The second wheel of a servo's gear train turns round a fixed tower that holds its shaft's lower bush. Datum: the deck at the tower's foot, z = 0, on the tower's axis.

- Tower 7 mm across to z = 5.4, then a bush flange, 5.6 mm, to z = 5.7.
- Driving pinion: 15 teeth, module 0.3, shift +0.4, 9.45 mm away, teeth from z = 1.3 to 3.25. Reduction 3.1 to 3.3.
- From z = 3.3 up, a 7.9 mm pinion turns on that same far axis.
- Shaft to be driven: an 11-tooth pinion, module 0.4, shift +0.4, whose tips are turned to 4.5 mm from z = 5.7 to 6.8 and ground to 5.21 mm from there to 7.8.
- Another wheel passes above z = 8.05; screw heads lie below z = 1.2.
- The driving pinion's own wheel, 15.1 mm across, turns on the far axis from z = 0.3 to 1.3 and reaches in under the rim, through a window in the tower.
- 0.48 N m at stall, up to 1,660 rpm.
- 1,500 a year, greased.

The teeth must run low, beside the tower, while the shaft begins above it. So the wheel is a toothed rim with a dome. Forty-eight teeth at module 0.3 give 3.2:1 on the 9.45 mm centres. The rim is 1.5 mm thick and fits between the driving pinion's wheel and the upper pinion, 0.25 mm clear of each.

The dome is 9 mm outside and 7.4 mm inside: 0.2 mm clear of the tower, and 1 mm clear of the neighbouring pinion. Its 0.8 mm wall sees only 480 / 78 = 6 MPa in torsion. The crown is 1.9 mm thick. Its lower part has a toothed hole that takes the torque on the pinion's flanks. Its pilot is 4.15 mm, just outside the pinion's 4.13 mm base circle: with a 3.9 mm pilot the wheel's inner teeth would reach below that circle and foul the rounded roots by up to 0.05 mm a side, against a press of 0.005 mm. The flanks, 0.9 mm long, bear 222 N / 1.73 mm² = 128 MPa at stall, which hardened steel takes easily. Its top millimetre is a ground 5.2 mm seat that centres the wheel.

16MnCr5 is turned, with hollow and tip circle in one chucking so that they run true to each other. It is then broached, hobbed, case-hardened and ground in the seat.

The model, in FreeCAD:

```python
"""Second wheel. Domed over the deck's tower

Here z = 0 is the rim's underside, 1.55 mm above the deck. The heights named _Z count from the servo's underside, with the deck at 23.5.
"""

import math
import FreeCAD as App
import Part
from FreeCAD import Vector

STAGES = ((0.3, 9, 49), (0.3, 15, 48), (0.4, 11, 36), (0.5, 13, 33))
BACKLASHES = (0.05, 0.02, 0.04, 0.04)  # each comes off the stage's wheel; the flanks stay as hardened
PRESSURE_ANGLE, ROOT_ROUND = 20, 0.3
SHIFT, WHEEL_SHIFTS = 0.4, (-0.4, -0.4, -0.275, -0.4)  # pinions are shifted out, wheels in; the two middle stages span the same axes
PINIONS = [dict(module=module, teeth=teeth, shift=SHIFT) for module, teeth, _ in STAGES]
WHEELS = [dict(module=module, teeth=teeth, shift=shift) for (module, _, teeth), shift in zip(STAGES, WHEEL_SHIFTS)]
STUBS = {1: (4.8, 4.2), 2: (4.5, 4.15), 3: (6.9, 5.9)}  # a pinion's turned-down end, and its wheel's pilot hole; the second's clears its pinion's rounded roots, which begin at 4.13
SEATS, SEAT_L, STUB_ROOM = {2: 5.2, 3: 7.5}, 1, 0.2  # second and third wheel grip a ground step behind the stub, and leave the stub's tips free
PRESS = 0.01
LEAD_IN = 0.3
WHEEL_2_Z = 25.05
WHEEL_2_T = 1.5
CROWN_Z = 29.4
DOME_Z = 31.3
EDGE = 0.2
DOME_D, DOME_BORE = 9, 7.4


def polar(radius, angle):
    return Vector(radius * math.cos(math.radians(angle)), radius * math.sin(math.radians(angle)), 0)


def tip_diameter(module, teeth, shift):
    return module * (teeth + 2 + 2 * shift)


def crossing(centre, radius, root_r, near):
    """Where a circle crosses the root circle, on the side of the given point."""
    distance = centre.Length
    middle = math.atan2(centre.y, centre.x)
    half = math.acos((distance**2 + root_r**2 - radius**2) / (2 * distance * root_r))
    points = [polar(root_r, math.degrees(angle)) for angle in (middle - half, middle + half)]
    return min(points, key=near.distanceToPoint)


def gear_outline(module, teeth, shift, thin=0, tip_d=None, pilot_d=None):
    """Involute teeth with rounded roots, the first one on +x. Given a pilot hole's diameter, they run straight into that hole instead."""
    alpha, pitch_r = math.radians(PRESSURE_ANGLE), module * teeth / 2
    base_r, tip_r = pitch_r * math.cos(alpha), (tip_d or tip_diameter(module, teeth, shift)) / 2
    root_r = pilot_d / 2 if pilot_d else pitch_r - module * (1.25 - shift)
    thickness = module * (math.pi / 2 + 2 * shift * math.tan(alpha)) - thin

    def flank(r, side, wider=0):
        roll = math.acos(min(base_r / r, 1))
        half = thickness / (2 * pitch_r) + math.tan(alpha) - alpha - math.tan(roll) + roll + wider / r
        return polar(r, side * math.degrees(half))

    foot_r = max(base_r, root_r + ROOT_ROUND * module * (-0.1 if pilot_d else 1.3))

    def tooth_side(side):
        """The arcs from the tip down to the root circle, and the point where they end."""
        tip, middle, foot = [flank(r, side) for r in (tip_r, 0.55 * foot_r + 0.45 * tip_r, foot_r)]
        circle = Part.Circle(tip, middle, foot)
        if pilot_d:
            end = crossing(circle.Center, circle.Radius, root_r, foot)
            return [Part.Arc(tip, middle, end)], end
        face = Part.Arc(tip, middle, foot)
        # the root's rounding is tangent to the face at its foot
        normal = (foot - circle.Center).normalize()
        chord = flank(root_r - 0.01 * module, side, ROOT_ROUND * module) - foot
        centre = foot + normal * (chord.dot(chord) / (2 * normal.dot(chord)))
        radius = centre.distanceToPoint(foot)
        end = crossing(centre, radius, root_r, foot + chord)
        middle = centre + ((foot - centre) + (end - centre)).normalize() * radius
        return [face, Part.Arc(foot, middle, end)], end

    lower, _ = tooth_side(-1)
    upper, end = tooth_side(1)
    pitch = 360 / teeth
    top = Part.Arc(flank(tip_r, -1), Vector(tip_r, 0, 0), flank(tip_r, 1))
    gap = Part.Arc(end, polar(root_r, pitch / 2), polar(root_r, pitch - math.degrees(math.atan2(end.y, end.x))))
    tooth = [curve.toShape() for curve in lower[::-1] + [top] + upper + [gap]]
    edges = [edge.rotated(Vector(0, 0, 0), Vector(0, 0, 1), i * pitch) for i in range(teeth) for edge in tooth]
    return Part.Face(Part.Wire(edges))


def stub_hole(k):
    """The toothed hole in which wheel k grips the turned-down end of its pinion."""
    stub_d, pilot_d = STUBS[k]
    return gear_outline(**PINIONS[k], thin=PRESS, tip_d=stub_d + (STUB_ROOM if k in SEATS else -PRESS), pilot_d=pilot_d)


height = DOME_Z - WHEEL_2_Z

wheel = gear_outline(**WHEELS[1], thin=BACKLASHES[1]).extrude(Vector(0, 0, WHEEL_2_T))
dome = Part.makeCylinder(DOME_D / 2, height)
dome = dome.makeChamfer(LEAD_IN, [e for e in dome.Edges if e.CenterOfMass.z > height - 0.01])
wheel = wheel.fuse(dome).removeSplitter()
wheel = wheel.cut(Part.makeCylinder(DOME_BORE / 2, CROWN_Z - WHEEL_2_Z))
wheel = wheel.cut(stub_hole(2).extrude(Vector(0, 0, height)))
wheel = wheel.cut(Part.makeCylinder(SEATS[2] / 2, SEAT_L, Vector(0, 0, height - SEAT_L)))
wheel = wheel.cut(Part.makeCone(SEATS[2] / 2 - EDGE, SEATS[2] / 2 + EDGE, 2 * EDGE, Vector(0, 0, height - 2 * EDGE)))

result = wheel.removeSplitter()
Part.show(result)
```
